- Job: the upright in the skirt of a waitress-shaped serving robot. It carries torso, arms and food from the base up to the waist.
- Datum: the deck's top face on the robot's vertical axis; x forward.
- Lower end: stands on the deck in a 6 mm foot plate, braced by four gussets 80 mm high.
- Upper end: a flange whose top face lies at 672 mm. The torso's flange bolts on there and must be centred by the mast itself.
- Behind: a flat 2 mm service panel, 124 x 88 mm, centred at 554 mm, is fixed to it.
- In front: a loudspeaker's back reaches to x 23 at 630 mm height.
- Cables climb along the outside.
- Load: 130 N m forward, from 15 kg of food and a guest leaning on the tray rack. It may sway a few millimetres.
- Indoors, dry; 300 a year.

The moment is much the same all the way up, so a plain tube of constant section suits it. The loudspeaker leaves 23 mm ahead of the axis. A 40 mm tube uses 20 of these and keeps 3 mm clear.

With a 2 mm wall its section modulus is 2,160 mm³, so 130 N m give 60 MPa, about a quarter of S235's yield. The top moves about 3 mm at that load. Mild steel is cheap and welds readily to foot, gussets, flange and panel.

The tube is sawn and faced to 676 mm. It stands directly on the deck, and 4 mm stick out above the flange's face as a spigot that centres the torso. The outer edges of both ends have a 0.5 mm chamfer, so the spigot finds its hole.

The model, in CadQuery:

```python
"""Mast."""

import cadquery as cq

BASE = 8
PLATE = 3
CASTOR_H = 70
PILLAR_L = 112
PLATE_Z = CASTOR_H
FLOOR_Z = PLATE_Z + BASE
MIDDLE_Z = FLOOR_Z + PILLAR_L
TOP_Z = MIDDLE_Z + PLATE + PILLAR_L
DECK_Z = TOP_Z + PLATE
MAST_D, MAST_WALL, WAIST_Z, PILOT = 40, 2, 980, 4  # the joint between the waist flanges
TUBE_CHAMFER = 0.5  # lead-in of the pilots

MAST_L = WAIST_Z + PILOT - DECK_Z

mast = (
    cq.Workplane("XY")
    .circle(MAST_D / 2)
    .extrude(MAST_L)
    .edges("%CIRCLE")
    .chamfer(TUBE_CHAMFER)
    .faces(">Z")
    .workplane()
    .hole(MAST_D - 2 * MAST_WALL)
)

result = mast
```
